Two of these carry the swinging end of an air cylinder below a manipulator's head, one on the outer face of each side plate, and each is pushed upward with up to 4.5 kN. Measured from the side plate's lower edge and the cylinder's centre line, the side plate has six 13.5 mm holes at 39 and 72 mm up and 0 and ±67 across, and two 8 mm dowels at 55.5 up and ±44 across; a control box begins 148 mm up. The bearing housing, 160 mm across with a flat 68 below its centre, sits 473 mm below the edge, with a 90 mm pilot, four M8 screws on a 136 mm circle at 45 degrees and an 8 mm dowel 68 above its centre; 240 a year, indoors.

The push is upward, so this is a strut and buckling sets its thickness. A plate 175 mm wide and 7.9 thick has 7,300 mm⁴ across its thin direction. Taken as a free-standing cantilever 512 mm long, from the lower screws to the bearing, it buckles at π² × 210,000 × 7,300 / (4 × 512²) = 14.4 kN, about three times the load.

Flat S235 plate, laser-cut, is enough. The width leaves 7.5 mm on each side of the 160 mm housing, and the lower edge ends level with the housing's flat.

The pilot's hole is 0.3 mm loose; the dowel above it locates the housing, and the screws clamp it. The M8 holes are threaded in the plate, so no nuts stand inside, where the cylinder swings. Six M12 screws clamp the top, and the two reamed dowel holes fix its position. Reamed apart, they would leave the dowels no room for an error in pitch, so they are drilled and reamed through hanger and side plate together, at the 7.98 mm that holds the dowels in the side plate. Then the hanger's two are opened to 8 H7, and the plates are marked and stay a set.

CAD program (build123d, mm):

```python
"""Hanger."""

from math import cos, radians, sin
from build123d import *

T8 = 7.94
CLEAR = {3: 3.4, 4: 4.5, 5: 5.5, 6: 6.6, 8: 9, 10: 11, 12: 13.5, 16: 17.5}
LEAD = 0.5
DOWEL = (8, 24)
HANGER_T = T8
HANGER_W = 175
HANGER_TOP = 93
TRUNNION_Z = -473
HANGER_END = 68
HANGER_SCREWS = [(x, z) for x in (-67, 0, 67) for z in (39, 72)]
HANGER_DOWELS, HANGER_DOWEL = [(-44, 55.5), (44, 55.5)], (8, 16)
TRUNNION_PCD = 136
TRUNNION_PILOT = 90
TRUNNION_DOWEL = (0, TRUNNION_PCD / 2)
DOWN = (Align.CENTER, Align.CENTER, Align.MAX)
CUT = Mode.SUBTRACT
Z = Vector(0, 0, 1)


def polar(r, angle):
    return r * cos(radians(angle)), r * sin(radians(angle))


def bolt_circle(pcd, count, start=0):
    return [polar(pcd / 2, start + 360 * k / count) for k in range(count)]


def spots(points, way=Z):
    """Places whose z axis looks along way: the mouths of holes and the seats of screws."""
    return [Plane(p, z_dir=way).location for p in points]


def level(points, z, way=Z):
    return spots([(x, y, z) for x, y in points], way)


def outline(points):
    """A polygon; a third number rounds that corner."""
    with BuildSketch() as sketch:
        Polygon(*[p[:2] for p in points], align=None)
        for x, y, *r in points:
            if r:
                fillet(sketch.vertices().sort_by_distance((x, y, 0))[0], r[0])
    return sketch.sketch


def plate(sketch, thickness):
    extrude(sketch, thickness, dir=Z)


def bore(places, d, depth, lead=0):
    """A plain hole; lead chamfers its mouth."""
    with Locations(*places):
        Cylinder(d / 2, depth, align=DOWN, mode=CUT)
        if lead:
            Cone(d / 2, d / 2 + lead, lead, align=DOWN, mode=CUT)


half, end = HANGER_W / 2, TRUNNION_Z - HANGER_END
with BuildPart() as part:
    plate(outline([(-half, end, 12), (half, end, 12), (half, HANGER_TOP, 4), (-half, HANGER_TOP, 4)]), HANGER_T)
    bore(level(HANGER_SCREWS, HANGER_T), CLEAR[12], HANGER_T)
    bore(level(HANGER_DOWELS, HANGER_T), HANGER_DOWEL[0], HANGER_T, LEAD)
    bore([Pos(0, TRUNNION_Z, HANGER_T)], TRUNNION_PILOT + 0.3, HANGER_T)
    bore(level([(x, TRUNNION_Z + y) for x, y in bolt_circle(TRUNNION_PCD, 4, 45)], HANGER_T), 8, HANGER_T)
    bore(level([(TRUNNION_DOWEL[0], TRUNNION_Z + TRUNNION_DOWEL[1])], HANGER_T), DOWEL[0], HANGER_T, LEAD)

result = part.part
```
